This coupling joins a small servo motor to the input of a robot's last gear unit, both on one axis. From the gear input's end face, which is 27 mm across with six M3 threads on a 20.5 mm circle and a 14 mm bore, the motor's stationary collar is 8 mm away. The motor's 8 mm shaft passes that face and ends 14.5 mm inside the bore, with a 3 mm wide key that stands 5.2 mm from the axis. It turns at up to 3,000 rpm, starts and stops with 0.35 N m, and must centre the gear input on the shaft; 120 are needed a year.

Only 8 mm lies between gear input and motor, so the coupling is mostly inside the gear's bore. A 13.96 mm spigot, 14 mm long, centres the input. A 27 mm flange takes the six screws. At 4 mm thick, with 3 mm screw heads, it stays 1 mm clear of the motor's collar.

The shaft's bore is reamed to 8.03 mm. A 3 mm keyway reaches 5.4 mm from the axis and leaves 1.4 mm of wall at its corners in the spigot. That thin place is why I choose C45 rather than aluminium. The key's load is small: 0.35 N m / 4.6 mm = 76 N.

The hub is turned from bar, drilled in a jig, broached for the key and blackened. The keyway runs right through, so the broach can pass.

The part in FreeCAD (millimetres):

```python
"""Drive hub."""

import math
import FreeCAD as App
import Part
from FreeCAD import Vector

CLEAR = {2.5: 2.9, 3: 3.4, 4: 4.5, 5: 5.5, 6: 6.6, 8: 9, 10: 11, 12: 13.5}
LEAD_IN = 0.5  # chamfer at the mouth of every seat and on turned edges
PILOT_PLAY = 0.04


def polar(r, angle):
    return r * math.cos(math.radians(angle)), r * math.sin(math.radians(angle))


def ring(pcd, count, start=0, at=(0, 0)):
    return [(at[0] + u, at[1] + v) for u, v in (polar(pcd / 2, start + 360 * k / count) for k in range(count))]


GEAR_14_BORE, GEAR_14_STUB_D, GEAR_14_STUB_PCD = 14, 27, 20.5
STUB_SCREWS = 6
SERVO_SHAFT = 8
DRIVE_HUB_T, DRIVE_HUB_L, KEY_W, KEY_TOP = 4, 14, 3, 5.4
BORE_LEAD_IN = 0.3

bore_r = (SERVO_SHAFT + 0.03) / 2
flange_r = GEAR_14_STUB_D / 2
pilot_r = (GEAR_14_BORE - PILOT_PLAY) / 2

# A turned section of (radius, z) with its outer corners broken
DRIVE_HUB = [
    (bore_r, -DRIVE_HUB_T + BORE_LEAD_IN),
    (bore_r + BORE_LEAD_IN, -DRIVE_HUB_T),
    (flange_r - LEAD_IN, -DRIVE_HUB_T),
    (flange_r, -DRIVE_HUB_T + LEAD_IN),
    (flange_r, -LEAD_IN),
    (flange_r - LEAD_IN, 0),
    (pilot_r, 0),
    (pilot_r, DRIVE_HUB_L - LEAD_IN),
    (pilot_r - LEAD_IN, DRIVE_HUB_L),
    (bore_r + BORE_LEAD_IN, DRIVE_HUB_L),
    (bore_r, DRIVE_HUB_L - BORE_LEAD_IN),
]
points = [Vector(r, 0, z) for r, z in DRIVE_HUB]
section = Part.Face(Part.makePolygon(points + points[:1]))
hub = section.revolve(Vector(0, 0, 0), Vector(0, 0, 1), 360)

key = Part.makeBox(KEY_TOP, KEY_W, 60, Vector(0, -KEY_W / 2, -30))
holes = [
    Part.makeCylinder(CLEAR[3] / 2, DRIVE_HUB_T + 2, Vector(x, y, -DRIVE_HUB_T - 1))
    for x, y in ring(GEAR_14_STUB_PCD, STUB_SCREWS)
]
hub = hub.cut(key)
for hole in holes:
    hub = hub.cut(hole)

result = hub.removeSplitter()
Part.show(result)
```
